A towel bar's plastic body hangs on this hidden wall carrier. Yearly need: 40,000.

Datum: the wall and the middle of three 4 mm screws, which sit in line 212.7 mm apart; spacings may be 1.5 mm out. Heads are 9.4 mm. A pad 30 × 17 × 9.45 mm stands between carrier and wall at each screw, its middle 1.7 below the screw line and 2 to the right of the screw as seen from the room, with two 2.8 mm pegs 10 mm either side of the screw.

The body rests on the carrier at height +9.3. Its back wall's front face is 3.45 from the wall at +12.9 and 3.03 at -11.5, where it should press with 0.15 interference; it is stiff near the ends. It is notched round each pad up to +7.5, 34 mm wide at the outer two. Its ceiling is at +13.2. Ribs press on the front, 10.5 from the wall. Catches close under it at -13.0. Between the body's end walls there is 493 mm.

Worst load: 74 N down, with 160 N pulling the top edge roomward, mostly near the ends. Wet room; no rust. The installer needs a centre mark.

Stainless steel 304, 1.2 mm thick, stands the wet without coating, and a progressive die suits the volume. The shape is a channel 490 × 22 mm with its flanges toward the wall, so the web between the bends is 17.2 mm high and takes the 17 mm pads.

The body hooks over six tabs bent up from the top flange. They are 3.6 mm high: one bend radius plus the two thicknesses of flat that the die needs. The outer pair takes nearly all the pull, about 80 N each on a 4.2 mm lever. At 8 mm wide they would see about 175 MPa; at 42 mm it is 33 MPa.

The lower flange is 7.8 mm deep, which gives the 0.15 mm of grip. It tapers off by 0.6 mm over the last 10 mm, where the body's wall is stiff.

Slots of 6 × 9 mm, two upright and one lying, take up drilling errors. A notch in the top flange marks the centre.

CAD program (CadQuery, mm):

```python
"""Rail. Origin: the middle of the web's room side, 1.7 below the middle screw and 10.65 from the wall; the flanges point along +Y.

BACK_Y, WEB_Y, ROOF_Z, RAIL_TOP, RAIL_LOW, RAIL_Z and FIX_Z count from the body's middle (Y) and lower edge (Z) instead.
"""

from math import radians, sqrt, tan
import cadquery as cq

DEPTH = 81
HEIGHT = 40
DRAFT = 1
END_R = DEPTH / 2
LEAN = tan(radians(DRAFT))
BACK_WALL = 2
WALL = 2.3
ROOF_Z = HEIGHT - WALL
RAIL_L, RAIL_H = 490, 22
SHEET, BEND_R = 1.2, 1.2
STRAIGHT_LEG = 2 * SHEET  # the flat that the die needs between and beyond bends
TOP_FLANGE, TAB_H = SHEET + BEND_R + STRAIGHT_LEG, BEND_R + STRAIGHT_LEG
RAIL_DEPTH = TOP_FLANGE + BEND_R + SHEET  # to the back of the tabs
TAB_W, END_TAB_W, END_TAB_X = 8, 42, 213  # the end tabs take nearly all of the tipping load, and span the pads' notches
TABS = [(side * x, w) for side in (-1, 1) for x, w in ((44, TAB_W), (132, TAB_W), (END_TAB_X, END_TAB_W))]
NOTCH_W, NOTCH_ROOT = 3, 3.3  # the installer's centre mark
SLOT_W, SLOT_L = 6, 9
FIX_PITCH, FIX_Z = 212.7, 24.5
FIXINGS = ((-FIX_PITCH, 90), (0, 90), (FIX_PITCH, 0))  # place and angle of each slot
TAB_ROOM = 0.3
GRIP = 0.15
BACK_Y = END_R - BACK_WALL
RAIL_TOP = ROOF_Z - TAB_ROOM - TAB_H
RAIL_LOW, RAIL_Z = RAIL_TOP - RAIL_H, RAIL_TOP - RAIL_H / 2
FIX_RISE = FIX_Z - RAIL_Z
WEB_Y = BACK_Y - (RAIL_TOP + TAB_H) * LEAN - RAIL_DEPTH
LOW_FLANGE = BACK_Y - (RAIL_LOW + SHEET) * LEAN + GRIP - WEB_Y
EASE_L, EASE_W = 10, 0.6  # the lower flange tapers off toward the bulkheads, where the back wall is stiff
PEG_X = (-10, 10)
PEG_HOLE = 3

top, outer_r = RAIL_H / 2, BEND_R + SHEET

# Channel
rail = (
    cq.Workplane("YZ")
    .polyline([(0, -top), (LOW_FLANGE, -top), (LOW_FLANGE, SHEET - top), (SHEET, SHEET - top),
               (SHEET, top - SHEET), (TOP_FLANGE, top - SHEET), (TOP_FLANGE, top), (0, top)])
    .close()
    .extrude(RAIL_L / 2, both=True)
    .edges("|X").edges(">>Y[1]").fillet(BEND_R)
    .edges("|X").edges("<Y").fillet(outer_r)
)
for side in (-1, 1):
    end = side * RAIL_L / 2
    ease = (
        cq.Workplane("XY")
        .polyline([(end, LOW_FLANGE), (end - side * EASE_L, LOW_FLANGE), (end, LOW_FLANGE - EASE_W)])
        .close()
        .extrude(top, both=True)
    )
    rail = rail.cut(ease)

# Tabs, bent up from the top flange's edge
bend_z, diagonal = top + BEND_R, sqrt(0.5)
for x, width in TABS:
    tab = (
        cq.Workplane("YZ", origin=(x, 0, 0))
        .moveTo(TOP_FLANGE, top - SHEET)
        .threePointArc((TOP_FLANGE + outer_r * diagonal, bend_z - outer_r * diagonal), (RAIL_DEPTH, bend_z))
        .lineTo(RAIL_DEPTH, top + TAB_H)
        .lineTo(RAIL_DEPTH - SHEET, top + TAB_H)
        .lineTo(RAIL_DEPTH - SHEET, bend_z)
        .threePointArc((TOP_FLANGE + BEND_R * diagonal, bend_z - BEND_R * diagonal), (TOP_FLANGE, top))
        .close()
        .extrude(width / 2, both=True)
    )
    rail = rail.union(tab)

# Centre notch
notch = (
    cq.Workplane("XY", origin=(0, NOTCH_ROOT + NOTCH_W, top))
    .slot2D(2 * NOTCH_W, NOTCH_W, 90)
    .extrude(-SHEET)
)
rail = rail.cut(notch)

# Fixing slots, and holes for the pads' pegs
for x, angle in FIXINGS:
    fixing = (
        cq.Workplane("XZ", origin=(x, 0, FIX_RISE))
        .slot2D(SLOT_L, SLOT_W, angle)
        .pushPoints([(u, 0) for u in PEG_X])
        .circle(PEG_HOLE / 2)
        .extrude(-SHEET)
    )
    rail = rail.cut(fixing)

result = rail
```
